- A hand knob that closes a slit clamp on a mast, tightened and eased at each set-up, often with gloves.
- It is fixed for good on an M6 stud 32 mm long, of which 20 mm lies in the clamp's ears.
- Datum: the mast's axis. The knob seats on an ear face 10 mm to the side of it.
- It serves two clamps. One has a ring of 23 mm radius round the mast. The other has a foot that reaches 34 mm to the side, just in front of the knob. That foot carries a terminal, whose flat back lies 29 mm in front of the knob's axis and reaches 64 mm to the side.
- Hand torque: about 1 N m.
- Rain and salt spray.
- 400 a year.

Fingers have to get round the grip, and both clamps are in the way close to the ear. So the grip stands on a neck 26 mm long. Its underside is then 36 mm from the mast's axis: 13 mm beyond the ring of one clamp and just past the foot of the other. The terminal's back leaves 16 mm in front of the grip, too little for a thick glove, so there the grip is held from above and below.

The grip is 26 mm across and 12 mm thick. At 1 N m the M6 thread pulls roughly 800 N, plenty for a slit clamp. But on a smooth, round grip 1 N m would take 38 N of friction on each side, and so, with a wet glove and a friction of about 0.3, a pinch of nearly 130 N. Finger and thumb manage about 70 N, which would give only 0.55 N m. So six flutes run along the grip, 2.5 mm deep, cut with a 6 mm end mill. They lie in opposite pairs, so that finger and thumb can each press into one. If half of the 70 N rests on the smooth lands and half on flanks that lean 30 degrees, each side passes 10 + 37 = 47 N, and at 12 mm radius that is 1.1 N m. The flutes are deeper than the 2 mm bevel round the end, and so run out cleanly through the end face. The neck is 13 mm thick, which gives a broad seat on the ear round the stud.

The stud leaves 12 mm for the knob, so the thread is 14 mm deep and blind: the stud is bonded in, and no water gets through from outside. The whole knob is turned from 6061-T6 bar, then fluted, its edges broken, and powder coated. The end has a shallow dish, 10 mm across.

The model, in OpenSCAD:

```openscad
// Long knob. Its origin is the middle of its seat on the ear, 10 mm to the side of the mast's axis; Z points out along the neck, away from the mast.

$fn = 96;

LEAD_IN = 0.5;
KNOB_D = 26;
KNOB_H = 12;
KNOB_NECK = 13;
KNOB_LONG = 26;
KNOB_DISH = [10, 2];
KNOB_FLUTES = 6;
KNOB_FLUTE = [6, 2.5];  // the end mill's diameter, and the depth: a wet glove slips on a smooth grip
KNOB_THREAD = 14;
PITCH = 1;  // M6
eps = 0.01;

// A hole from the origin, against the Z axis.
module drilled(d, depth) {
    translate([0, 0, -depth])
        cylinder(d = d, h = depth + eps);
}

// Blind thread, with the tap drill's hole three pitches deeper.
module tapped(m, depth) {
    drilled(m, depth);
    drilled(m - PITCH, depth + 3 * PITCH);
}

module knob_profile(neck) {
    top = neck + KNOB_H;
    polygon([
        [0, top],
        [KNOB_D / 2 - 2, top],
        [KNOB_D / 2, top - 2],
        [KNOB_D / 2, neck + 1],
        [KNOB_D / 2 - 1, neck],
        [KNOB_NECK / 2, neck],
        [KNOB_NECK / 2, LEAD_IN],
        [KNOB_NECK / 2 - LEAD_IN, 0],
        [0, 0]
    ]);
}

module knob(neck) {
    mill = KNOB_FLUTE[0];
    depth = KNOB_FLUTE[1];
    difference() {
        rotate_extrude()
            knob_profile(neck);
        for (k = [0 : KNOB_FLUTES - 1])
            rotate([0, 0, 360 / KNOB_FLUTES * k])
                translate([(KNOB_D + mill) / 2 - depth, 0, neck + KNOB_H])
                    drilled(mill, KNOB_H + eps);
        translate([0, 0, neck + KNOB_H])
            drilled(KNOB_DISH[0], KNOB_DISH[1]);
        rotate([180, 0, 0])
            tapped(6, KNOB_THREAD);
    }
}

knob(KNOB_LONG);
```
